Three motor wires leave an aluminium housing side by side through a slot, and they must not chafe on its edge or pull on their solder joints. Each wire is 2.2 mm over its silicone jacket.

The slot has round ends and measures 8.6 by 3.6 mm. Zero is the inside face of the wall, which is 2.4 mm thick at the slot's middle and a little thinner at its ends. Behind it is a pocket 13 mm wide, whose roof lies 2.2 mm above the slot's middle. The part is put in from the pocket, before the wires. It must stay put when someone tugs the lead outward, and the housing can reach 80 °C. We make 1,200 housings a year.

The part has to be soft enough to grip and must stand 80 °C for years, which silicone does. It is pressed in a two-plate mould that parts at the rim's face, with a pin on the core for the wires' opening.

That opening is one slot of 6.6 by 2.2 mm, the outline of three touching wires. The body is 8.9 by 3.9 mm, 0.3 mm over the housing's slot. Along the flat sides its 0.85 mm wall is squeezed to 0.7 mm, by 18%, and so holds both housing and wires.

A rim on the inside, 1 mm thick, stops it from following an outward tug. It reaches 0.4 mm past the slot all round, which just touches the pocket's roof. The body is 2.4 mm long and ends flush with the outside of the wall at the slot's middle.

The model, in CadQuery:

```python
"""Grommet. Along z, from the face of its inner rim."""

import cadquery as cq

OUTER_D = 80
POCKET_OUT = 37.6
WIRE_D = 2.2
GROMMET_W, GROMMET_H, GROMMET_RIM, GROMMET_RIM_T = 8.6, 3.6, 0.4, 1
GROMMET_SQUEEZE = 0.3  # over its slot: the wall is squeezed 18% and grips the wires
GROMMET_L = OUTER_D / 2 - POCKET_OUT

grommet = (
    cq.Workplane("XY")
    .slot2D(GROMMET_W + 2 * GROMMET_RIM, GROMMET_H + 2 * GROMMET_RIM)
    .extrude(-GROMMET_RIM_T)
    .faces(">Z")
    .workplane()
    .slot2D(GROMMET_W + GROMMET_SQUEEZE, GROMMET_H + GROMMET_SQUEEZE)
    .extrude(GROMMET_L)
    .faces(">Z")
    .workplane()
    .slot2D(3 * WIRE_D, WIRE_D)
    .cutThruAll()
)

result = grommet
```
